A packing robot lifts paper, film and filled bags with this vacuum suction cup, which hangs on a fixed nipple.

- Nipple, measured from its flat 10 mm shoulder: a 5.4 mm shank to 4.5 mm, then a 6.5 mm barb with a square back and conical nose, ending at 8 mm. Its air passage is 3.5 mm.
- Goes on by hand, wetted, without tool, glue or clamp.
- Holds 11 N at 0.6 bar of vacuum, also on limp film that could close the air port.
- When overloaded, lets go of the work before the nipple.
- Draws the work up by 2 mm at most.
- Seals on work up to 5 degrees askew and up to 100 °C hot.
- Room: 15 mm below the shoulder, and 28 mm across on the work when drawn down.
- 50,000 a year.

The pull needs 11 / 0.06 = 183 mm² of floor. An 18.6 mm floor gives 272 mm², or 16.3 N, inside a 24 mm lip.

Silicone stands the heat. It is compression moulded, which leaves no gate mark on the lip.

The skirt is one cone, 0.53 mm thick behind the sealing land and about 0.6 mm at the root, so it yields before the 1.6 mm floor. Twelve cleats, 0.5 mm high in three staggered rings, hold film off the 4.8 mm port and stop the stroke at 1.5 mm.

The 4.7 mm bore seals on the shank with 15% stretch. Friction alone would not carry the load, so the square roof of a 6.4 mm groove hangs on the barb. The 9.4 mm neck leaves 1.5 mm of wall there: 11 N / 37.2 mm² = 0.30 MPa.

A 45-degree ramp below the groove helps the port, stretched 33%, off the mould's core pin.

The model, in build123d:

```python
"""Large cup, its lip on z = 0. The nipple's shoulder, from which the brief measures, meets the neck's end at z = 12.7."""

from typing import NamedTuple
from build123d import *

HEIGHT = 12.7  # lip plane to the neck's end
NIPPLE_SHANK_D = 5.4
NIPPLE_BARB_D = 6.5
BORE_D = NIPPLE_SHANK_D - 0.7
GRIP_LENGTH = 4.5  # the shank's length, from the nipple's shoulder to the back of its barb
GROOVE_D = NIPPLE_BARB_D - 0.1  # the barb drops in and has no play
SOCKET_DEPTH = 9
RAMP_HEIGHT = 0.8  # from the groove down to the port
LIP_EDGE = 0.3
LIP_LAND = 0.45
CLEATS_IN_RING = 4
CLEAT_ARCS = (46, 64, 68)  # degrees between the centres of the round ends, inner ring first
NECK_END_R = 0.2
NECK_ROOT_R = 0.4
SHOULDER_R = 0.8
DISC_FOOT_R = 0.4  # for a floor disc that stands proud of the skirt; unused here, as this cup has none
FLOOR_R = 1
MOUTH_R = 0.3  # lead-in at the open ends of bore and port
GROOVE_R = 0.3
LEDGE_R = 0.2  # where the groove meets bore and port; small, so that the roof stays flat
CLEAT_R = 0.15


class Size(NamedTuple):
    """The sizes of the cup around its socket. Heights are above the lip plane."""
    lip_d: float
    neck_d: float
    back_d: float
    back_z: float
    floor_d: float
    floor_z: float
    port_d: float
    ring_ds: tuple
    cleat_width: float
    cleat_height: float
    disc_d: float = 0  # foot of the floor disc's bevel, where the disc stands proud of the skirt
    disc_z: float = 0


LARGE = Size(
    lip_d=24,
    neck_d=9.4,
    back_d=17,
    back_z=3.6,
    floor_d=18.6,  # leaves the skirt 0.6 thick at its root, on a floor of 1.6
    floor_z=2,
    port_d=4.8,
    ring_ds=(8.6, 11.6, 14.6),
    cleat_width=0.9,
    cleat_height=0.5,
)
size = LARGE

grip_z = HEIGHT - GRIP_LENGTH
socket_z = HEIGHT - SOCKET_DEPTH
disc_foot = [(size.disc_d / 2, size.disc_z, DISC_FOOT_R)] if size.disc_d else []
corners = [  # radius, height, blend
    (size.lip_d / 2 - LIP_LAND, 0, 0),
    (size.lip_d / 2, 0, 0),
    (size.lip_d / 2, LIP_EDGE, 0),
    *disc_foot,
    (size.back_d / 2, size.back_z, SHOULDER_R),
    (size.neck_d / 2, size.back_z, NECK_ROOT_R),
    (size.neck_d / 2, HEIGHT, NECK_END_R),
    (BORE_D / 2, HEIGHT, MOUTH_R),
    (BORE_D / 2, grip_z, LEDGE_R),
    (GROOVE_D / 2, grip_z, GROOVE_R),
    (GROOVE_D / 2, socket_z + RAMP_HEIGHT, GROOVE_R),
    (size.port_d / 2, socket_z, LEDGE_R),
    (size.port_d / 2, size.floor_z, MOUTH_R),
    (size.floor_d / 2, size.floor_z, FLOOR_R),
]
with BuildPart() as body:
    # Lip, skirt, back, neck and socket
    with BuildSketch(Plane.XZ) as section:
        with BuildLine():
            Polyline([(r, z) for r, z, _ in corners], close=True)
        make_face()
        for r, z, blend in corners:
            if blend:
                fillet(section.vertices().sort_by_distance((r, z))[0], blend)
    revolve(axis=Axis.Z)

    # Cleats under the floor, each ring half a pitch on from the last
    with BuildSketch(Plane.XY.offset(size.floor_z)):
        for ring, (ring_d, arc) in enumerate(zip(size.ring_ds, CLEAT_ARCS)):
            with BuildLine(mode=Mode.PRIVATE):
                middle = CenterArc((0, 0), ring_d / 2, -arc / 2, arc)
            with PolarLocations(0, CLEATS_IN_RING, start_angle=ring * 180 / CLEATS_IN_RING):
                SlotArc(middle, size.cleat_width)
    extrude(amount=-size.cleat_height)
    fillet(body.edges(Select.LAST).group_by(Axis.Z)[0], CLEAT_R)

result = body.part
```
